- Job: handle of a plug-in module. Swung about 90° forward and down, it drives a release slider; then the module is pulled out by it.
- Datum (mm): its pivot axis, y rearward, z up.
- Pivot groove in the nose: 0.9 wide, 10.8 long and open at its ends, roof at z 0.45. Ribs with their tops at z -0.45 close it from below, from 2.3 to 5.1 on each side of the middle.
- Nose: 12.0 wide between side recesses, which are upright to z 6.1 and then lean back 30°. Flat top at z 8.9, with a bump of radius 0.5 centred at y 1.0. Neighbouring modules at 14.25 pitch.
- Slider: in a channel 4.5 wide, its roof also at z 0.45; head face at y 0.4, with a beak reaching 0.8 forward of it. Must be pushed 2.2.
- A soft sleeve, 1.6 outside and 8 long, is threaded on the grip and must click over the bump.
- Pull: 12.5 N forward on the open grip; people also press 10 N down.
- 500,000 a year, indoors.

Only about 1.1 mm is free on each side between nose and neighbour, and the handle must spring over a bump. Hard stainless spring wire, 0.8 thick, does both. It makes the bail 13.8 wide.

The wire is formed in one run whose ends meet, 0.4 apart, under the sleeve, so nothing is welded. The legs lean back 30° and rest the sleeve on the nose's top behind the bump.

A crank in the lower run, 1.4 deep, pushes the slider's head first and then climbs the beak, which brings the travel from 1.4 to 2.2. At 92° the crank meets the channel's roof and stops the swing. Its 45° flanks centre the open bail in the channel.

At 12.5 N each half of the grip bends its leg with about 31 N·mm, or 610 MPa, well within spring wire. 10 N pressed down on the grip puts 70 N on the crank: midway between ribs 4.6 apart, that is about 80 N·mm, or 1600 MPa. Ordinary hard stainless wire takes about 1500, and the crank could stay bent. So the wire is 17-7 PH, bought hard-drawn (condition C) and aged after bending, an hour at 480 °C (CH 900), which takes about 1800.

CAD program (CadQuery, mm):

```python
"""Bail, built about its pivot axis. The Y and Z constants and NOSE_TOP are measured from the nose's front and underside."""

from math import cos, radians, sin, tan
import cadquery as cq

NOSE_TOP = 10.5
WIRE_D, WIRE_R, LEG_X = 0.8, 0.8, 6.5  # 17-7 PH stainless wire, condition C, aged to CH 900 after bending
BUTT_GAP = 0.4  # the ends of the wire meet inside the sleeve
PIVOT_Y, PIVOT_Z, KINK_Z, LEAN = 1.1, 1.6, 7.8, 30
SLEEVE_D = 1.6
GRIP_Z = NOSE_TOP + SLEEVE_D / 2
GRIP_Y = PIVOT_Y + (GRIP_Z - KINK_Z) * tan(radians(LEAN))
CRANK, CRANK_R, CRANK_ANGLE = 1.4, 1.2, 45  # its flanks fill the slider's channel, and keep the open bail in the middle


def bail_points():
    """Corners of the wire's middle line about the pivot, from one end under the sleeve to the other, and the radii of its bends."""
    apex = CRANK + CRANK_R / cos(radians(CRANK_ANGLE)) - CRANK_R
    grip = (GRIP_Y - PIVOT_Y, GRIP_Z - PIVOT_Z)
    half = [(BUTT_GAP / 2, *grip), (LEG_X, *grip), (LEG_X, 0, KINK_Z - PIVOT_Z), (LEG_X, 0, 0), (apex / tan(radians(CRANK_ANGLE)), 0, 0)]
    return half + [(0, 0, -apex)] + [(-x, y, z) for x, y, z in reversed(half)], [WIRE_R] * 3 + [CRANK_R] * 3 + [WIRE_R] * 3


def bent_wire(points, radii):
    """Line through the points, with each inner corner rounded to its radius."""
    corners = [cq.Vector(*p) for p in points]
    edges, last = [], corners[0]
    for before, corner, after, r in zip(corners, corners[1:], corners[2:], radii):
        u, v = (before - corner).normalized(), (after - corner).normalized()
        half_angle = u.getAngle(v) / 2
        setback = r / tan(half_angle)
        start, end = corner + u * setback, corner + v * setback
        middle = corner + (u + v).normalized() * (r / sin(half_angle) - r)
        edges += [cq.Edge.makeLine(last, start), cq.Edge.makeThreePointArc(start, middle, end)]
        last = end
    edges.append(cq.Edge.makeLine(last, corners[-1]))
    return cq.Wire.assembleEdges(edges)


points, radii = bail_points()
result = cq.Workplane("YZ", origin=points[0]).circle(WIRE_D / 2).sweep(bent_wire(points, radii))
```
